- Carries the knee motor in a robot's left thigh and lets it slide to tension a belt. Datum: the motor axis and the thigh's ledge; coordinates in mm are (toward the knee, backward).
- The drive comes from outboard: a 90 mm pilot, and six M5 threads on a 104 mm circle, with screws from the belt's side. Its output, 86 mm across, turns through the plate.
- The ledge has M6 threads at (−65.5, −48), (−65.5, 58), (64.5, −54) and (64.5, 62).
- At the last two, eccentrics of 14 mm with 2 mm of throw turn about the screws and push the plate.
- Travel: 2 mm each way.
- Belt pull: 2.45 kN toward the knee, 12 mm inboard of the ledge.
- The thigh's walls leave 70 mm ahead of the axis and 78 mm behind it at the first two threads, and 72 mm and 78 mm at the last two; 9 mm bosses on both walls, at −13.5 and 18.5 along the thigh, leave 68 mm ahead and 72 mm behind.
- 10 a year.

The belt pulls beside the plate, not in it, so the plate must be stiff as well as strong: 8 mm of 7075, milled.

A disc of 118 mm leaves 7 mm outside the motor's screw circle. Four arms run from it to the ledge's threads, with 10 mm radii where they meet. The M5 heads sink 5.2 mm, just below the face.

The two upper holes are slots, 6.6 mm wide, with 2 mm of travel each way along the thigh. They guide the plate. The two lower holes are slots across the thigh, 14.1 mm wide. An eccentric there can move sideways but not lengthwise, so turning it drives the plate along its guides. These arms are 25 mm wide, which leaves 3.9 mm or more beside each slot; the guide arms need only 19 mm. The ends stay 3 mm or more off the thigh's walls.

The part in CadQuery (millimetres):

```python
"""Left motor plate."""

import math
import cadquery as cq

M5_CLEAR, M5_COUNTERBORE = 5.5, 9.5
M6_CLEAR = 6.6
LEAD = 0.5                    # lead-in chamfer
WALL, PILOT, CASE_PCD, CASE_M = 8, 90, 104, 5
LINK_GAP = 1                  # between a link on the output face and the wall that carries the drive
KNEE_DRIVE = (145.5, -8, 98)                     # output face; suits a belt 640 long
SLOT_SCREWS, TENSION_SCREWS = [(80, -56), (80, 50)], [(210, -62), (210, 54)]
BELT_TAKE_UP = 4
ECCENTRIC_D = 14


def ring(pcd, count, start=0):
    """Points evenly spaced on a circle."""
    turns = [math.radians(start + k * 360 / count) for k in range(count)]
    return [(pcd / 2 * math.cos(t), pcd / 2 * math.sin(t)) for t in turns]


def shifted(points, by):
    return [(x + by[0], y + by[1]) for x, y in points]


def make_left_motor_plate():
    """Carries the knee drive. It slides on two slots, and an eccentric turns in each of two cross slots.
    z runs outboard from the drive's output face, which is 1 mm inboard of the ledge that the plate lies on."""
    guides, pushed = (shifted(points, (-KNEE_DRIVE[0], -KNEE_DRIVE[1])) for points in (SLOT_SCREWS, TENSION_SCREWS))
    throw = BELT_TAKE_UP / 2
    body_r = (CASE_PCD + 14) / 2

    # A disc with four ears, the hollow corners between them rounded
    plate = cq.Workplane("XY", origin=(0, 0, LINK_GAP)).circle(body_r).extrude(WALL)
    for ears, width in ((guides, 19), (pushed, 25)):
        for x, y in ears:
            plate = (
                plate.pushPoints([(x / 2, y / 2)])
                .slot2D(math.hypot(x, y) + width, width, math.degrees(math.atan2(y, x)))
                .extrude(WALL)
            )
    plate = (
        plate.edges("|Z")
        .filter(lambda e: abs(e.Center().y) > 10 and math.hypot(e.Center().x, e.Center().y) < body_r + 1)
        .fillet(10)
    )

    # Pilot bore with a lead-in
    plate = plate.pushPoints([(0, 0)]).circle(PILOT / 2).cutBlind(WALL)
    plate = (
        plate.faces(">Z").edges("%CIRCLE")
        .edges(cq.selectors.RadiusNthSelector(-2))
        .chamfer(LEAD)
    )

    # Case screws, their heads sunk in the wall
    case_screws = ring(CASE_PCD, 6, 30)
    plate = plate.pushPoints(case_screws).circle(M5_CLEAR / 2).cutBlind(WALL)
    plate = plate.pushPoints(case_screws).circle(M5_COUNTERBORE / 2).cutBlind(CASE_M + 0.2)

    # Slots for the guide screws, and cross slots for the eccentrics
    plate = plate.pushPoints(guides).slot2D(2 * throw + M6_CLEAR, M6_CLEAR).cutBlind(WALL)
    eccentric = ECCENTRIC_D + 0.1
    cross = [(x, y - math.copysign(throw / 2, y)) for x, y in pushed]
    return plate.pushPoints(cross).slot2D(throw + eccentric, eccentric, 90).cutBlind(WALL)


result = make_left_motor_plate()
```
